An exhibition figure's dark chest shell wears separate silver trim, and this piece frames the left breast. The datum is the centre of a lit emblem, 55 mm wide and 34 high, on the chest's middle line; angles run round the chest from there. The shell offers two fixing points, 0.25 mm proud and bored 1.7 mm: at 37° and 5 mm up, and at 10° and 31 mm down. The trim above has its lower edge 23 mm up near the middle and 30 mm up at 45°. The next piece at the side starts at 62°, and the one below lies 90 mm down. The right breast has a mirror image of this frame, so each must stay on its own side of the middle line. Visitors may press on it with 180 N. It must come off at the venue with a hand tool. We need 20 a year, for indoor use.

The surface under it swells in two directions, and only 20 are needed a year, so the frame is sintered in nylon and painted silver. It follows the shell as a layer 2.6 mm thick that floats 0.9 mm above it, which gives a dark line round every edge. A hard push closes that gap, and the frame then rests on the shell instead of bending further.

Two pads, 6.5 mm across, reach down to the fixing points. Each has a 2.5 mm hole and a 4.8 mm recess for the head of a 2.2 mm screw, so a damaged frame comes off with a screwdriver. The outline steps round the emblem's lower corner and runs in to 3° from the middle line below it. A large window leaves the dark shell visible inside the frame. An 11 mm disc, 1 mm proud, surrounds the upper screw, and a 1.5 mm slot beside it is trim.

The model, in build123d:

```python
"""Breast frame left, drawn in place on the figure.

z is the height above the floor, x points to the figure's left, and the chest faces -y. The emblem's centre, the brief's datum, lies at x = 0, z = 1327.
"""

import math
from collections import namedtuple
from functools import cache
from build123d import *

Form = namedtuple("Form", "rows relief", defaults=[()])
TORSO = Form(((1040, -102, 102, -97, 61, 2.3), (1080, -104, 104, -100, 62, 2.4), (1120, -101, 101, -104, 64, 2.4), (1160, -99, 99, -110, 68, 2.5), (1200, -98, 98, -115, 73, 2.6),
              (1240, -97, 97, -112, 75, 2.7), (1280, -97, 97, -104, 75, 2.8), (1320, -97, 97, -98, 73, 2.9), (1360, -100, 100, -88, 68, 3), (1390, -102, 102, -78, 62, 3),
              (1418, -101, 101, -67, 54, 2.8)), ((63, 1296, 33, 42, 38, 17),))
Plate = namedtuple("Plate", "form outline screws windows vents", defaults=[(), ()])
PLATE_GAP = 0.9
PLATE_TOP = 3.5
PAD_TOP = 0.25
HEAD_SEAT = 1.8
TAP_CLEAR = 2.5
TAP_HEAD = 4.8
BOSS_D = 6.5
BREAST_FRAME = Plate(TORSO, [[(51, 1352)], [(43, 1354)], [(39, 1340)], [(33, 1341)], [(19, 1321)], [(17, 1307)], [(7, 1306)], [(3, 1297)], [(10, 1286)], [(15, 1285)], [(26, 1266)], [(51, 1298)], [(43, 1323)], [(49, 1332)]],
                     [(37, 1332), (10, 1296)], [[[(38, 1321)], [(21, 1305)], [(18, 1292)], [(27, 1277)], [(45, 1301)]]], [((31, 1328), (21, 1314), 1.5)])


@cache
def row_at(rows, z):
    """x0, x1, y0, y1 and fullness at z, on curves that never overshoot the rows."""
    k = min(max(sum(r[0] <= z for r in rows) - 1, 0), len(rows) - 2)
    step = rows[k + 1][0] - rows[k][0]
    t = (z - rows[k][0]) / step

    def rate(i, c):
        return (rows[i + 1][c] - rows[i][c]) / (rows[i + 1][0] - rows[i][0])

    def slope(i, c):
        p, q = rate(max(i - 1, 0), c), rate(min(i, len(rows) - 2), c)
        return 2 * p * q / (p + q) if p * q > 0 else 0

    if not 0 <= t <= 1:
        return [rows[k][c] + rate(k, c) * t * step for c in range(1, 6)]
    return [(1 - t) ** 2 * ((1 + 2 * t) * rows[k][c] + t * step * slope(k, c)) + t * t * ((3 - 2 * t) * rows[k + 1][c] + (t - 1) * step * slope(k + 1, c)) for c in range(1, 6)]


def point(form, angle, z, off=0):
    """The point of a form at an angle from its front, or of the surface that lies off outside it."""
    *sides, n = row_at(form.rows, z)
    below, above = row_at(form.rows, z - 6), row_at(form.rows, z + 6)
    x0, x1, y0, y1 = (s + way * off * min(math.hypot(1, (b - a) / 12), 3) for s, a, b, way in zip(sides, below, above, (-1, 1, -1, 1)))
    u, v = math.sin(math.radians(angle)), math.cos(math.radians(angle))
    k = (abs(u) ** n + abs(v) ** n) ** (-1 / n)
    x, y = (x0 + x1 + (x1 - x0) * k * u) / 2, (y0 + y1 - (y1 - y0) * k * v) / 2
    for at_x, at_z, wide, up, down, rise in form.relief:
        y -= min(1, max(0, 2 * v)) ** 2 * rise * sum(math.exp(-((x - c) / wide) ** 2 - ((z - at_z) / (up if z > at_z else down)) ** 2) for c in {at_x, -at_x})
    return Vector(x, y, z)


def spot(form, angle, z, off=0):
    """The tangent plane of a form, z outward and y up."""
    along = point(form, angle + 1, z) - point(form, angle - 1, z)
    up = point(form, angle, z + 2) - point(form, angle, z - 2)
    return Plane(point(form, angle, z), along, along.cross(up)).offset(off)


def spread(a, b, step):
    count = max(3, math.ceil(abs(b - a) / step))
    return [a + (b - a) * k / count for k in range(count + 1)]


def curve(points, closed=False):
    return Edge.make_spline(points, periodic=closed, parameters=list(range(len(points) + closed)))


def fence(form, outline, low, high):
    """Walls that stand square on a form along an outline."""
    walls = []
    for run, following in zip(outline, outline[1:] + outline[:1]):
        flat = Edge.make_spline([Vector(a, z) for a, z in (*run, following[0])])
        planes = [spot(form, p.X, p.Y) for p in flat.positions([t / flat.length for t in spread(0, flat.length, 14)])]
        walls.append(Face.make_surface_from_curves(*(curve([p.origin + p.z_dir * h for p in planes]) for h in (low, high))))
    return Shell(walls)


def layer(form, angles, heights, low, high):
    """The layer from low to high above a form, through a grid of angles and heights."""
    sections = []
    for z in heights:
        inner, outer = ([point(form, a, z, off) for a in angles] for off in (low, high))
        sections.append(Wire([curve(inner), Edge.make_line(inner[-1], outer[-1]), curve(outer[::-1]), Edge.make_line(outer[0], inner[0])]))
    return Solid.make_loft(sections)


def patch(form, outline, low, high, windows=(), margin=7):
    """The layer from low to high above a form, inside an outline."""
    angles, heights = zip(*(p for run in outline for p in run))
    solid = layer(form, spread(min(angles) - margin, max(angles) + margin, 11), spread(min(heights) - margin, max(heights) + margin, 2 * margin), low, high)
    for k, line in enumerate((outline, *windows)):
        cuts = solid.split(fence(form, line, low - 1.5, high + 2), Keep.ALL)
        solid = sorted(cuts, key=lambda s: min(v.Z for v in s.vertices()))[k == 0]
    return solid


def peg(plane, d, z0, z1):
    """A cylinder along the normal of a plane."""
    return Solid.make_cylinder(d / 2, z1 - z0, plane.offset(z0))


def vent(form, start, end, width, low=-4, high=7):
    """The cutter of a round-ended slot between two points of a form."""
    a, b, middle = point(form, *start), point(form, *end), spot(form, (start[0] + end[0]) / 2, (start[1] + end[1]) / 2)
    along = (b - a) - middle.z_dir * (b - a).dot(middle.z_dir)
    with BuildPart() as cutter:
        with BuildSketch(Plane(middle.origin, along, middle.z_dir).offset(low)):
            SlotCenterToCenter(along.length, width)
        extrude(amount=high - low)
    return cutter.part


def turned(profile, plane=Plane.XY):
    """A solid of revolution about the normal of a plane, from (radius, height) corners."""
    with BuildPart() as solid:
        with BuildSketch(Plane(plane.origin, plane.x_dir, -plane.y_dir)):
            Polygon(*profile, align=None)
        revolve(axis=Axis(plane.origin, plane.z_dir))
    return solid.part


def armour(plate, raised=(), sunk=()):
    """A silver plate: its layer on the form, a pad and a counterbore at each screw, its vents and its trim."""
    seats = [spot(plate.form, *p) for p in plate.screws]
    with BuildPart() as part:
        add(patch(plate.form, plate.outline, PLATE_GAP, PLATE_TOP, plate.windows))
        add([*(peg(s, BOSS_D, PAD_TOP, HEAD_SEAT) for s in seats), *raised])
        add([*(turned([(0, -1), (TAP_CLEAR / 2, -1), (TAP_CLEAR / 2, HEAD_SEAT), (TAP_HEAD / 2, HEAD_SEAT), (TAP_HEAD / 2, 20), (0, 20)], s) for s in seats),
             *(vent(plate.form, *v) for v in plate.vents), *sunk], mode=Mode.SUBTRACT)
    return part.part


@cache
def make_breast_frame_left():
    return armour(BREAST_FRAME, raised=[peg(spot(TORSO, *BREAST_FRAME.screws[0]), 11, 2, PLATE_TOP + 1)])


result = make_breast_frame_left()
```
